Inside each soft foot of a large outdoor insect figure a core must carry the foot and its claw, since somebody may tread on it: 200 N downward at the end of the foot, 250 mm out, with no lasting bend. It is bonded at the heel in a steel socket with a 12.1 mm bore, 42 mm deep, and at the far end in a claw with a hole 15 mm deep, whose face lies 248 mm out from the socket's mouth and 38 mm below its axis, tipped down by 19°. On the middle legs the foot is turned 85° about the socket's axis, so there the 38 mm and the 19° lie to the side. The yearly need is 180.

The tread gives 200 x 251 = 50 N m at the socket's mouth. A 12 mm rod, the largest that enters the bore, has 170 mm³, so the stress is 296 MPa. Mild steel with a yield of 235 MPa would bend. C45, at about 340, holds. On the middle legs the sideways arc adds a twist of 200 x 38 = 7.6 N m, or 22 MPa of shear, which brings the combined stress to only 298 MPa.

Thirty-eight millimetres go into the socket, about three diameters, which gives the bond a long grip. Then come 20 mm of straight rod and one arc of 700 mm radius through 19°, which ends exactly at the claw's face. Another 14 mm goes straight on into the claw.

A single large radius can be rolled cold from straight bar, without a sharp bend at the place of highest stress. Zinc plating protects the rod where water gets in at the ends of the foam.

The part in CadQuery (millimetres):

```python
"""Foot rod."""

import math
import cadquery as cq

FOOT_ROD_D = 12
FOOT_STRAIGHT, FOOT_ARCH_R, FOOT_ARCH = 20, 700, 19
FOOT_ROD_IN = 38
FOOT_ROD_OUT = 14

ARCH_ANGLE = math.radians(FOOT_ARCH)

FOOT_LINE = (
    cq.Workplane("XY")
    .moveTo(-FOOT_ROD_IN, 0)
    .lineTo(FOOT_STRAIGHT, 0)
    .tangentArcPoint(
        (FOOT_ARCH_R * math.sin(ARCH_ANGLE), -FOOT_ARCH_R * (1 - math.cos(ARCH_ANGLE))),
        relative=True,
    )
    .polarLine(FOOT_ROD_OUT, -FOOT_ARCH)
)


def make_foot_rod():
    return (
        cq.Workplane("YZ", origin=(-FOOT_ROD_IN, 0, 0))
        .circle(FOOT_ROD_D / 2)
        .sweep(FOOT_LINE)
    )


result = make_foot_rod()
```
